A robot's lower arm has a service opening at the back, 64 mm wide and 120 mm high. The part that closes it also carries a circuit board and a backup battery on its inner side, so that both come out together. The flat face round the opening is 99 mm wide and 132 mm high, with M3 threads at ±37 mm across and ±52 mm up and down from the centre. The board measures 58 x 86 mm, with holes at ±24 and ±38 mm from its middle. The battery is 38 x 18 mm, with two lugs 48 mm apart. Both stand on pressed-in posts 8 mm long that need 4.2 mm holes. The arm swings fast, but the load is well under 1 N at rest. 1,500 a year.

Board and battery must pass a 64 x 120 mm opening while fixed to the hatch, so they sit one above the other. The board's middle lies 14 mm above the hatch's centre, which leaves 3 mm to the opening's top and sides. The battery's middle lies 45 mm below the centre, 7 mm clear of the board and 6 mm from the opening's lower edge.

The hatch is a flat sheet of 86 x 130 mm with 8 mm corners. It overlaps the opening by 11 mm at the sides, where the screws are, and by 5 mm at the ends.

I laser cut it from 2 mm 5052-H32 and paint it. The parts on it are light, so 2 mm is stiff enough, and the alloy is soft enough for posts to be pressed in. Six 4.2 mm holes take them: four for the board, two for the battery.

CAD program (OpenSCAD, mm):

```openscad
/*
Board hatch.

x runs across the arm and y up it from the shoulder's axis, so the centre of hatch and opening lies at y = 140.
The outer face is on z = 0, and board and battery stand on the +z side.
*/

$fn = 96;
eps = 0.01;

LID_T = 2;
CLEAR_3 = 3.4;

function four(u, v, about = [0, 0]) =
    [for (s = [[1, 1], [-1, 1], [-1, -1], [1, -1]]) about + [s.x * u, s.y * v]];

HATCH_Z = 140;
HATCH = [64, 120];
HATCH_SCREWS = four(37, 52, [0, HATCH_Z]);
BOARD_Z = 154;
BATTERY_Z = 95;
BOARD_POSTS = four(24, 38, [0, BOARD_Z]);
BATTERY_POSTS = [for (s = [1, -1]) [s * 48 / 2, BATTERY_Z]];

module panel(size, r, about = [0, 0]) {
    translate(about)
        offset(r = r)
            square([size.x - 2 * r, size.y - 2 * r], center = true);
}

module holes(places, d) {
    for (p = places)
        translate([p.x, p.y, -eps])
            cylinder(d = d, h = LID_T + 2 * eps);
}

difference() {
    linear_extrude(height = LID_T)
        panel([86, HATCH[1] + 10], 8, [0, HATCH_Z]);
    holes(HATCH_SCREWS, CLEAR_3);
    holes(concat(BOARD_POSTS, BATTERY_POSTS), 4.2);
}
```
